Under the left shoe of an exoskeleton's wearer lies a plate that joins him to an ankle bracket outside his foot, and it must carry 900 N on the forefoot with the heel raised. From a point on the floor below the ankle's axis, forward and toward the other foot, the bracket covers -29 to 29 and -19.5 to 11.5 mm, stands 10 mm up and has M6 threads at (0, 5) and (0, -13); the shoe is centred 80 mm inward, inside a heel cup of 53 mm outer radius about (-18, 80), with M3 threads at (-67, 80), (0, 129) and (10, 28). A 3 mm sole covers the underside, where four sensors, 18 mm across and 0.6 thick, lie at (-18, 54), (-18, 106), (135, 52) and (135, 108), wired to a case above (-48, 16); 50 are needed a year, for indoor floors.

The load lands 135 mm ahead and is held from one side, so the plate both bends and twists. Between sole and bracket there are 7 mm. A flat plate that thin is too soft, but beside the shoe there is free height, so a rib 10 mm wide runs there, 19 mm high overall next to the bracket and falling away to the forefoot. Bending alone then gives roughly 100 MPa. With the twist I estimate 205 MPa at the worst spot, so fatigue has to be tested. That calls for 7075-T6, milled from plate, underside first.

The neck to the bracket is flared with large radii. Ahead of 70 mm the plate thins to 3.5 mm at the toe, where little moment is left. A window on the inner side and a pocket under the heel save mass.

Sensors sit in recesses 0.5 mm deep, so they stand 0.1 mm proud and feel the sole. Their wires run in grooves 5 mm wide that keep out of the neck. All screws are countersunk from below, and tumbling breaks the edges.

The model, in build123d:

```python
"""Left foot plate. From the floor below the ankle's axis X runs forward, Y away from the other foot and Z up. It is drawn as the right one, with Y toward the other foot, and then mirrored."""

import functools
from build123d import *

CLEAR = {2.5: 2.9, 3: 3.4, 4: 4.5, 5: 5.5, 6: 6.6, 8: 8.4}
SUNK = {3: 6.8, 4: 9.1, 5: 11.3, 6: 13.5}  # countersinks
BRACKET_Z = (-11.5, 19.5)
BRACKET_W = 58
SOLE_T, FOOT_PLATE_T = 3, 7
TOE_T, TOE_TAPER = 3.5, 70  # the plate thins from here to the toe
FOOT_RIB_X, FOOT_RIB_Y, FOOT_RIB_TOP = (-28, 10, 45, 112), (13, 23), 22  # it rises, runs level and falls
FOOT_WINDOW, HEEL_POCKET, HEEL_POCKET_DEPTH = ((0, 110), (92, 124)), [(-62, 52), (-42, 66), (-32, 86), (-32, 124), (-62, 104)], 4.5
TOE, HEEL_AT, HEEL_R = 168, (-18, 80), 53
BRACKET_SCREWS = (-5, 13)  # along the ankle's axis
HEEL_SCREWS = [(-67, 80), (0, 129), (10, 28)]
FOOT_BOARD_AT = (-48, 19, 36)
FOOT_LEAD_Y = 15.6
SENSORS, SENSOR_D, SENSOR_T = [(-18, 54), (-18, 106), (135, 108), (135, 52)], 18, 0.6
SENSOR_FORKS, WIRE_GROOVE = [(-44, 40), (-26, 76), (95, 80)], (5, 2.5)  # they keep out of the neck
FOOT_TOP = SOLE_T + FOOT_PLATE_T
CUT = Mode.SUBTRACT
SENSOR_TRUNK = [(FOOT_BOARD_AT[0], FOOT_LEAD_Y), *SENSOR_FORKS]
SENSOR_BRANCHES = list(zip([*SENSOR_FORKS, SENSOR_FORKS[-1]], SENSORS))


def level(z):
    return Plane.XY.offset(z)


def posts(points, d, z0, z1, plane=Plane.XY, mode=Mode.ADD):
    with Locations(*[plane.location * Pos(x, y, (z0 + z1) / 2) for x, y in points]):
        Cylinder(d / 2, abs(z1 - z0), mode=mode)


def holes(points, d, z0, z1, plane=Plane.XY):
    posts(points, d, z0, z1, plane, CUT)


def countersinks(points, d, z, way, plane=Plane.XY):
    """Cones of 90 degrees, d across at z, whose points lie toward way."""
    with Locations(*[plane.location * Pos(x, y, z + way * d / 4) * Rot(90 - 90 * way, 0, 0) for x, y in points]):
        Cone(d / 2, 0, d / 2, mode=CUT)


def rounded(corners):
    """A face through corners (x, y), or (x, y, radius) where it is rounded."""
    with BuildSketch() as face:
        points = [c[:2] for c in corners]
        clockwise = sum(a[0] * b[1] - a[1] * b[0] for a, b in zip(points, points[1:] + points[:1])) < 0
        Polygon(*(points[::-1] if clockwise else points), align=None)
        for x, y, radius in (c for c in corners if len(c) == 3):
            fillet(face.vertices().sort_by_distance((x, y, 0))[0], radius)
    return face.sketch


def panel(x, y, radius):
    return rounded([(x[0], y[0], radius), (x[1], y[0], radius), (x[1], y[1], radius), (x[0], y[1], radius)])


def foot_outline():
    (x, y), r, ledge, outside = HEEL_AT, HEEL_R + 2, BRACKET_W / 2 + 4, -BRACKET_Z[1] - 3
    neck = [(ledge, outside, 8), (2 * ledge, FOOT_RIB_Y[0], 30), (FOOT_RIB_X[-1] + 6, FOOT_RIB_Y[0], 20), (FOOT_RIB_X[-1] + 25, y - r, 15)]
    return rounded([(x - r, 2, 10), (-ledge, 2, 7), (-ledge, outside, 5), *neck, (TOE, y - r, 25), (TOE, y + r, 25), (x - r, y + r, r - 1)])


def foot_top(x):
    return FOOT_TOP - (FOOT_PLATE_T - TOE_T) * max(0, x - TOE_TAPER) / (TOE - TOE_TAPER)


TOE_SLOPE = [(x, foot_top(x)) for x in (TOE_TAPER, TOE)]
FOOT_RIB = [(x, FOOT_RIB_TOP if x in FOOT_RIB_X[1:3] else foot_top(x)) for x in FOOT_RIB_X]
BRACKET_HOLES = [(0, -z) for z in BRACKET_SCREWS]


@functools.cache
def make_right_foot_plate():
    """A rib beside the boot carries the forefoot's load back to the bracket. Four force sensors lie in the underside, and their wires in grooves that lead to the heel case."""
    with BuildPart() as part:
        with BuildSketch(level(SOLE_T)):
            add(foot_outline())
            add(panel(*FOOT_WINDOW, 12), mode=CUT)
        extrude(amount=FOOT_PLATE_T)
        extrude(Plane.XZ * rounded([*TOE_SLOPE, (TOE, FOOT_TOP)]), TOE, both=True, mode=CUT)
        with BuildSketch(Plane.XZ.offset(-FOOT_RIB_Y[1])):
            add(rounded([*FOOT_RIB, (FOOT_RIB_X[-1], SOLE_T), (FOOT_RIB_X[0], SOLE_T)]))
        extrude(amount=FOOT_RIB_Y[1] - FOOT_RIB_Y[0])
        extrude(level(SOLE_T) * rounded([(*corner, 7) for corner in HEEL_POCKET]), HEEL_POCKET_DEPTH, mode=CUT)
        with BuildSketch(level(SOLE_T)):
            for a, b in [*zip(SENSOR_TRUNK, SENSOR_FORKS), *[(fork, sensor_rim(fork, at, 2)) for fork, at in SENSOR_BRANCHES]]:
                SlotCenterPoint((Vector(a) + Vector(b)) / 2, b, WIRE_GROOVE[0])
        extrude(amount=WIRE_GROOVE[1], mode=CUT)
        holes(SENSORS, SENSOR_D + 1, SOLE_T, SOLE_T + SENSOR_T - 0.1)
        holes(SENSOR_TRUNK[:1], 12, SOLE_T, FOOT_TOP)
        holes(BRACKET_HOLES, CLEAR[6], SOLE_T, FOOT_TOP)
        countersinks(BRACKET_HOLES, SUNK[6], SOLE_T, 1)
        holes(HEEL_SCREWS, CLEAR[3], SOLE_T, FOOT_TOP)
        countersinks(HEEL_SCREWS, SUNK[3], SOLE_T, 1)
    return part.part


def sensor_rim(fork, at, beyond=0):
    """Where a force sensor's leads leave it."""
    point = Vector(at) + (Vector(fork) - Vector(at)).normalized() * (SENSOR_D / 2 + beyond)
    return point.X, point.Y


piece = make_right_foot_plate()

with BuildPart() as part:
    mirror(piece, Plane.XZ)

result = part.part
```
